- Journal on which a dosing plate tilts by 10 degrees. Any play here changes the dose, so it must be possible to take it out at assembly.
- Inner end: a seat in a fixed block, 9.525 mm across and 2.3 deep, sunk in the floor of a recess 1 mm deep in the block's face.
- Outer end: a plastic liner with a 12.0 mm bore, which covers 0.3 to 4.4 mm from the recess's floor.
- A #10 countersunk screw, 82 degrees with a 9.8 mm head, goes through into the block. It can be locked at any angle.
- Load: 115 N across the journal under a hard thumb push; slow, occasional movement.
- Indoors, unlubricated.
- Yearly need: 1,200.

To take out play, the journal has to grow a little after it is fitted. I make it a slit sleeve with a cone in its mouth: the countersunk screw centres it, clamps its shoulder on the block and spreads it. The journal is turned to 11.94, so it needs only 0.06 mm to fill the liner.

A slit 1.2 wide runs from end to end, and the bore is 7.5, so the wall is thin enough to open: 2.2 mm at the journal and 0.9 at the spigot. The spigot is 9.325 across, 0.2 under its seat, because it opens too. At 2 mm long it stops short of the seat's floor, so the shoulder bears first.

The 82-degree cone matches the screw and is 11.2 across at the mouth. Phosphor bronze springs without cracking and runs dry against plastic. The load is light, about 2 MPa on the 12 x 4.1 liner.

The model, in build123d:

```python
"""Pivot bush."""

from collections import namedtuple
from math import radians, tan
from build123d import *

INCH = 25.4
LEAD = 0.3  # chamfer of the spigot's end and the journal's inner edge
Thread = namedtuple("Thread", "name d pitch drill clear")
NO10 = Thread("#10-32", 4.83, 0.794, 4.1, 5.1)
Screw = namedtuple("Screw", "style thread length head high key cone", defaults=[0])
PIVOT_SCREW = Screw("countersunk", NO10, 5 / 8 * INCH, 9.8, 0.35, 3.18, 82)
SEAT_D = 9.525
RECESS_H = 1
JOURNAL_D, JOURNAL_L, PIVOT_PLAY = 12, 3.4 + RECESS_H, 0.06  # the play is that before the bush is spread
BUSH_SPIGOT_L, BUSH_CONE_D, BUSH_SLIT = 2, 11.2, 1.2
BUSH_BORE, BUSH_SPIGOT_PLAY = 7.5, 0.2  # a wall thin enough to spring open, and room for the spigot to open with it


def cone_height(d0, d1, angle):
    return (d1 - d0) / 2 / tan(radians(angle / 2))


def turned(*points):
    """Revolves an outline of (diameter, z) points about Z."""
    with BuildSketch(Plane.XZ) as outline:
        Polygon(*[(d / 2, z) for d, z in points], align=None)
    revolve(outline.sketch, Axis.Z)


spigot, journal = SEAT_D - BUSH_SPIGOT_PLAY, JOURNAL_D - PIVOT_PLAY
with BuildPart() as bush:
    turned((BUSH_BORE, -BUSH_SPIGOT_L), (spigot - 2 * LEAD, -BUSH_SPIGOT_L), (spigot, LEAD - BUSH_SPIGOT_L), (spigot, 0),
           (journal - 2 * LEAD, 0), (journal, LEAD), (journal, JOURNAL_L),
           (BUSH_CONE_D, JOURNAL_L), (BUSH_BORE, JOURNAL_L - cone_height(BUSH_BORE, BUSH_CONE_D, PIVOT_SCREW.cone)))
    with Locations((0, 0, JOURNAL_L)):
        Box(JOURNAL_D, BUSH_SLIT, JOURNAL_L + BUSH_SPIGOT_L, align=(Align.MIN, Align.CENTER, Align.MAX), mode=Mode.SUBTRACT)

result = bush.part
```
